Design the knob that opens and closes a three-prong flask clamp. A student spins it through about 15 turns between shut and open, mostly against very little resistance, then nips it up on the glass with at most 0.3 N·m.

It sits for good on the end of a steel adjusting screw. From the knob's underside upward, the screw is diamond-knurled, 5.5 mm in diameter and 13 mm long; below the underside its M6 thread begins at once. No metal should show at the top.

With the clamp fully open, the top of the clamp's rounded eye comes to 0.2 mm below the knob's underside. Fingers and grips must still turn freely over it. The clamp is used at 5 to 60 °C, and cleaned with water, detergent and 70% ethanol. One per stand, 20,000 a year.

Fifteen turns call for a knob that is quick to spin, and 0.3 N·m needs little leverage. Two slim wings, 28 mm across, ask for only 300 / 28 ≈ 11 N from each finger. At 4 mm thick and 10.5 mm high they bend at about 11 × 8 / 28 ≈ 3 MPa beside the 12 mm hub.

The wings start on top of a 5 mm neck, so they pass about 5 mm above the clamp's eye when it is fully open.

I mould it in ABS directly on the knurled screw. The hub leaves about 3 mm of plastic round the knurl, and 2.5 mm covers its end. The mould parts at the top of the neck: the neck narrows downward from there, to 7.6 mm at the underside, and the wings and hub have 1° of draft upward. The top edges are rounded by 0.8 mm for the fingers.

ABS may craze in ethanol where it is stressed round the knurl. That is to be tested, with PP as the fallback.

The model, in CadQuery:

```python
"""Tee knob."""

import math

import cadquery as cq

draft = 1
knurl_d = 5.5
tee_depth = 13
tee_lip_d = 7.6
tee_l, tee_t, tee_hub_d, tee_h, tee_neck_d, tee_neck_h = 28, 4, 12, 10.5, 10.5, 5
corner_r = 1


def knurled_end(depth):
    """What a knob is moulded over, up from the knob's face."""
    return cq.Workplane("XY").circle(knurl_d / 2).extrude(depth)


hub_r, half_t = tee_hub_d / 2, tee_t / 2
end_x = (tee_l - tee_t) / 2

# where the corner rounds meet the bar and the hub
bar_x = math.sqrt((hub_r + corner_r) ** 2 - (half_t + corner_r) ** 2)
hub_x = bar_x * hub_r / (hub_r + corner_r)
hub_y = (half_t + corner_r) * hub_r / (hub_r + corner_r)

tee = (
    cq.Workplane("XY", origin=(0, 0, tee_neck_h))
    .moveTo(end_x, -half_t)
    .threePointArc((tee_l / 2, 0), (end_x, half_t))
    .lineTo(bar_x, half_t)
    .tangentArcPoint((hub_x, hub_y), relative=False)
    .threePointArc((0, hub_r), (-hub_x, hub_y))
    .tangentArcPoint((-bar_x, half_t), relative=False)
    .lineTo(-end_x, half_t)
    .threePointArc((-tee_l / 2, 0), (-end_x, -half_t))
    .lineTo(-bar_x, -half_t)
    .tangentArcPoint((-hub_x, -hub_y), relative=False)
    .threePointArc((0, -hub_r), (hub_x, -hub_y))
    .tangentArcPoint((bar_x, -half_t), relative=False)
    .close()
    .extrude(tee_h, taper=draft)
    .faces(">Z")
    .edges()
    .fillet(0.8)
)

neck = (
    cq.Workplane("XZ")
    .polyline([
        (0, 0),
        (tee_lip_d / 2, 0),
        (tee_neck_d / 2 - 0.1, tee_neck_h / 2),
        (tee_neck_d / 2, tee_neck_h),
        (0, tee_neck_h),
    ])
    .close()
    .revolve(360, (0, 0, 0), (0, 1, 0))
)

result = tee.union(neck).cut(knurled_end(tee_depth))
```
